The needle holder of a dissection microscope is a 5 mm steel rod lying in a vee. It must be held firmly, yet come out to the front by hand, without tools and without loose parts dropping off.

Take the clamp knob's axis on the top face of the vee's plate as datum, with y to the rear and z up. The rod runs along x at y −7.5, and its top is at z 3. The knob is an M4 screw, 16 long under a 16 mm head, and its thread is in the plate. Behind it the plate has a slot, 1 deep and 22 wide, whose front wall is at y 5.9.

Finger force on the knob is all there is. The clamp must not swing round as the knob turns. We build 60 a year.

One screw has to press a rod beside it, so I make a small lever. A round strap, 18 across and 5 thick, lies on the rod in front and stands on a heel behind, with the knob between. The distances are nearly equal, so about half of the knob's force reaches the rod.

The heel goes down 1 into the slot, and its flat front face is 0.1 from the slot's wall. That keeps the strap from turning with the knob. The underside is at z 3, level with the rod's top, so the strap lies flat when tight.

In front of the heel everything is cut away. With the knob slackened, the strap lifts a little and the rod slides out, while strap and knob stay on the plate. The knob's head bears at z 8, which leaves 8 of thread in the plate.

Milled from 6061-T6 and anodised black.

The part in FreeCAD (millimetres):

```python
"""Clamp strap. Stands on its heel and presses the holder into its vee; with the knob slack, the holder comes out to the front."""

import FreeCAD as App
import Part
from FreeCAD import Vector

METRIC = {3: (0.5, 2.5, 3.4, 6.5, 5.5, 2.5), 4: (0.7, 3.3, 4.5, 8, 7, 3), 5: (0.8, 4.2, 5.5, 10, 8.5, 4), 6: (1, 5, 6.6, 11, 10, 5), 8: (1.25, 6.8, 9, 15, 13, 6)}
MINI_H = 10
SLIDE_Z = 190
SLIDE_T = 5
CARRIER_Z = SLIDE_Z + SLIDE_T + MINI_H
CARRIER_T = 7
TRIM_SLIDE_Z = CARRIER_Z + CARRIER_T + 0.5
TRIM_SLIDE_T = 5
TOP_PLATE_Z = TRIM_SLIDE_Z + TRIM_SLIDE_T
TOP_PLATE_T = 11.5
STRAP_D, STRAP_T, STRAP_HEEL, STRAP_SUNK = 18, 5, 6, 1
HOLDER_Z = 229.5
HOLDER_D = 5

under = HOLDER_Z + HOLDER_D / 2 - TOP_PLATE_Z - TOP_PLATE_T
strap = Part.makeCylinder(STRAP_D / 2, STRAP_SUNK + under + STRAP_T, Vector(0, 0, -STRAP_SUNK))
strap = strap.cut(Part.makeBox(2 * STRAP_D, STRAP_D + STRAP_HEEL, STRAP_SUNK + under, Vector(-STRAP_D, -STRAP_D, -STRAP_SUNK)))
strap = strap.cut(Part.makeCylinder(METRIC[4][2] / 2, STRAP_T, Vector(0, 0, under)))

result = strap
Part.show(result)
```
